We need the outer shell of a round sensor that children twist onto a robot's 40 mm square face.

Take the robot's face as datum. A base disc, 36 mm wide and 1.6 mm thick, closes the shell there. The round circuit board, 34 mm wide, has its outer side at 4.1 mm. Seen from the robot and measured from the board's centre, a colour and distance sensor sits at 0, 0, two infrared line sensors at 0, ±9.6 mm, and a lamp at -12.9, 0 with a light guide 3.4 mm thick. Keep 2 mm free above the board for its small parts. Screws of 1.7 x 6 mm come through base and board at -9.5, -10 and 9.5, 10 mm, with their heads seated at 1.9 mm.

Light from one sensor must not leak straight into the next. Stay within the 40 mm face. It is used indoors, and dropped now and then. 20,000 a year.

Small hands have to turn this shell, and the sensors behind it must not see each other.

It is a cup 39.7 mm across and 10 mm deep, moulded in black ABS, which is tough and blocks light. Ninety shallow ribs, 0.35 mm deep, give the fingers a hold. They run along the mould's opening, so they need no slides.

The roof has a slot of 14 x 5 mm for the middle sensor and an opening of 6.4 x 6 mm for each line sensor. Each opening has a collar that reaches inward and stops 0.2 mm above the board, so that only the posts bear on it. Collars that stop 2 mm above the board would leave the small parts all their room, but light from a sensor lower than 2 mm would run straight below them into the next one. With these, a straight line between two sensors meets a collar if their light leaves and enters more than 0.2 mm above the board. The collars' walls take strips 1.2 mm wide from the small parts, within 16 x 7 mm round the middle sensor and 8.4 x 8 mm round each line sensor. The board's designer is asked to keep parts out of these strips, as out of the posts' spots. Everywhere else the small parts have their 2 mm. The collars' mouths pass 13.6 x 4.6 mm in the middle and 6.0 x 5.6 mm at the line sensors, with corners rounded to 1.6 and 1.2 mm. How much light still passes below them is to be tested. The light guide has a 3.5 mm hole.

Two posts come down to the board and clamp it against the base. Their pilot holes run to 9 mm depth, beyond the screw tips at 7.9 mm, and leave 1 mm of roof.

CAD program (build123d, mm):

```python
"""Sensor case. The robot's face is z = 0 and the roof looks to -z, so the brief's depths are negative here."""

import math
from build123d import *

GAP = 0.05
DRAFT = 0.6
CORNER_R, RIB_R = 0.8, 0.5  # inside corners of rooms, and the roots of ribs and bosses
PILOT = 1.38
BOSS = 4
BOARD_T, BOARD_SEAT = 0.8, 3.3
WINDOW_D = 3.5
SENSOR_D, SENSOR_H, SENSOR_WALL, SENSOR_RIBS = 39.7, 10, 1.6, 90
SENSOR_SLOT, SENSOR_EYE, SENSOR_EYES, SENSOR_LIGHT = (14, 5), (6.4, 6), [(0, -9.6), (0, 9.6)], (-12.9, 0)
SENSOR_SCREWS = [(-9.5, -10), (9.5, 10)]
ORIGIN = [(0, 0)]


def discs(d, at=ORIGIN):
    with BuildSketch() as sketch:
        with Locations(*at):
            Circle(d / 2)
    return sketch.sketch


def rects(w, h, at=ORIGIN, r=0, angle=0):
    with BuildSketch() as sketch:
        with Locations(*at):
            RectangleRounded(w, h, r, rotation=angle) if r else Rectangle(w, h, rotation=angle)
    return sketch.sketch


def outline(*points):
    with BuildSketch() as sketch:
        Polygon(*points, align=None)
    return sketch.sketch


def polar(r, angle):
    return r * math.cos(math.radians(angle)), r * math.sin(math.radians(angle))


def rise(sketch, z0, z1, draft=0, plane=Plane.XY, mode=Mode.ADD):
    """Extrudes a sketch from height z0 to z1 over a plane; draft narrows it toward z1."""
    way = (0, 0, math.copysign(1, z1 - z0))
    solids = extrude(sketch, abs(z1 - z0), dir=way, mode=Mode.PRIVATE).solids()
    if draft:
        solids = [s.draft(s.faces().filter_by(Plane.XY, reverse=True), Plane((0, 0, 0), z_dir=way), draft) for s in solids]
    add([plane.location * Pos(0, 0, z0) * s for s in solids], mode=mode)


def sink(sketch, z0, z1, draft=0, plane=Plane.XY):
    rise(sketch, z0, z1, draft, plane, Mode.SUBTRACT)


def hollow(sketch, z0, z1, r=CORNER_R):
    """A drafted room from its mouth at z0 to its floor at z1, with rounded inside corners."""
    with BuildPart() as room:
        rise(sketch, z0, z1, DRAFT)
        fillet([e for e in room.edges() if abs(e.center().Z - z0) > r], r)
    add(room.part, mode=Mode.SUBTRACT)


def pilots(at, z0, z1, plane=Plane.XY):
    sink(discs(PILOT, at), z0, z1, DRAFT, plane)


def window_hole(at, z0, z1, plane=Plane.XY):
    sink(discs(WINDOW_D, [at]), z0, z1, plane=plane)


def ribbed(d):
    pitch = 360 / SENSOR_RIBS
    return outline(*[polar(d / 2 - depth, (k + part) * pitch) for k in range(SENSOR_RIBS) for part, depth in ((0, 0.35), (0.25, 0), (0.75, 0))])

roof, board = SENSOR_H - SENSOR_WALL, BOARD_SEAT + BOARD_T
windows = ((SENSOR_SLOT, ORIGIN, 1.8), (SENSOR_EYE, SENSOR_EYES, 1.4))
with BuildPart() as case:
    rise(ribbed(SENSOR_D), 0, -SENSOR_H + 0.4, DRAFT)
    rise(discs(SENSOR_D - 1), -SENSOR_H + 0.4, -SENSOR_H, 30)
    hollow(discs(SENSOR_D - 2 * SENSOR_WALL - 0.3), 0, -roof)
    for (w, h), at, r in windows:
        rise(rects(w + 2, h + 2, at, r=r + 1), -roof, -board - 0.2, DRAFT)  # light barriers, just short of the board, which the posts clamp
    rise(discs(BOSS + 0.2, SENSOR_SCREWS), -roof, -board, DRAFT)
    ceiling = case.faces().filter_by(Plane.XY).filter_by_position(Axis.Z, -roof - GAP, GAP - roof)[0]
    fillet(ceiling.inner_wires().edges(), RIB_R)
    for (w, h), at, r in windows:
        sink(rects(w, h, at, r=r), -SENSOR_H, -board, 2)
    pilots(SENSOR_SCREWS, -board, -roof - 0.6)
    window_hole(SENSOR_LIGHT, -roof, -SENSOR_H)

result = case.part
```
